Two hand grips steer a surgical microscope, one on each side. This part joins them to the side plate. Datum: the plate's inner face.

- Plate: 12 mm thick, 16 mm reamed hole, with a 4 mm cross pin 4.5 mm behind the datum, lying horizontally.
- Near grip: centred 154 mm inward of the datum, beyond the optics. A 19 mm hole in the optics' cover lets the part through.
- Far grip: centred 34 mm behind the datum, outside.
- Each grip has a blind bore 16.2 wide and 27 deep, ending 8 mm past its centre. An M6 screw comes down through that centre, leaning 32° back from vertical.

Surgeons pull up to 150 N on a grip. Neither grip may turn or work loose. 200 a year.

A bar through the plate holds both grips in line. I start from bright 18 mm stainless 304, so the middle needs no turning, and turn only the ends. It is 204 mm long.

Its outer end passes through the plate until the 18 mm shoulder meets the inner face. A land of 16.04 mm presses into the 16 mm hole. The 4 mm pin stops it turning or coming out. A small groove before the shoulder lets it seat squarely.

The pin's hole is the weakest place. A fore-and-aft pull on the near grip gives at most 150 × 158.5 = 24 N m there. The holed section has about 240 mm³ left, so the stress stays near 100 N/mm².

The grip ends are 15.8 mm and slide into their bores. A cross hole tapped M6, 8 mm from each end and at 122° to the plate's pin, takes the grip's screw as a pin, so the grip can't turn. The thread has to be in the bar, since the grip's own screw hole is a plain 6.3 mm. The screw is set only snug, so thread locker keeps it from backing out.

CAD program (CadQuery, mm):

```python
"""Grip bar. Pressed into the optics plate and pinned; a cross screw, set only snug, works as a pin in each grip.
z runs inward from the outer end, with the plate's inner face at z = 42; y points up."""

import cadquery as cq

LEAD_IN = 0.5
OPTICS_Y = (-70, 72)
OPTICS_PLATE = 12
GRIP_PIN_Y = 64.5
GRIP_BAR_D = 16
GRIP_STOCK = 18
GRIP_Y = 94
GRIP_ANGLE = 32

PLATE_Y = (OPTICS_Y[1] - OPTICS_PLATE, OPTICS_Y[1])

length, d, land = 2 * (GRIP_Y + 8), GRIP_BAR_D - 0.2, GRIP_BAR_D + 0.04
first, last, neck = (*(GRIP_Y + 8 - y for y in PLATE_Y[::-1]), length - 29)

bar = (
    cq.Workplane("XZ")
    .polyline([
        (0, 0),
        (d / 2 - LEAD_IN, 0),
        (d / 2, LEAD_IN),
        (d / 2, first - 1),
        (land / 2, first),
        (land / 2, last - 2),
        (d / 2 - 0.2, last - 2),
        (d / 2 - 0.2, last),
        (GRIP_STOCK / 2, last),
        (GRIP_STOCK / 2, neck),
        (d / 2, neck),
        (d / 2, length - LEAD_IN),
        (d / 2 - LEAD_IN, length),
        (0, length),
    ])
    .close()
    .revolve(360, (0, 0, 0), (0, 1, 0))
)

plate_pin = (
    cq.Workplane("YZ")
    .center(0, GRIP_Y + 8 - GRIP_PIN_Y)
    .circle(4 / 2)
    .extrude(GRIP_STOCK / 2, both=True)
)

cross_screws = (
    cq.Workplane("YZ")
    .pushPoints([(0, 8), (0, length - 8)])
    .circle(6 / 2)
    .extrude(GRIP_STOCK / 2, both=True)
    .rotate((0, 0, 0), (0, 0, 1), GRIP_ANGLE + 90)
)

result = bar.cut(plate_pin).cut(cross_screws)
```
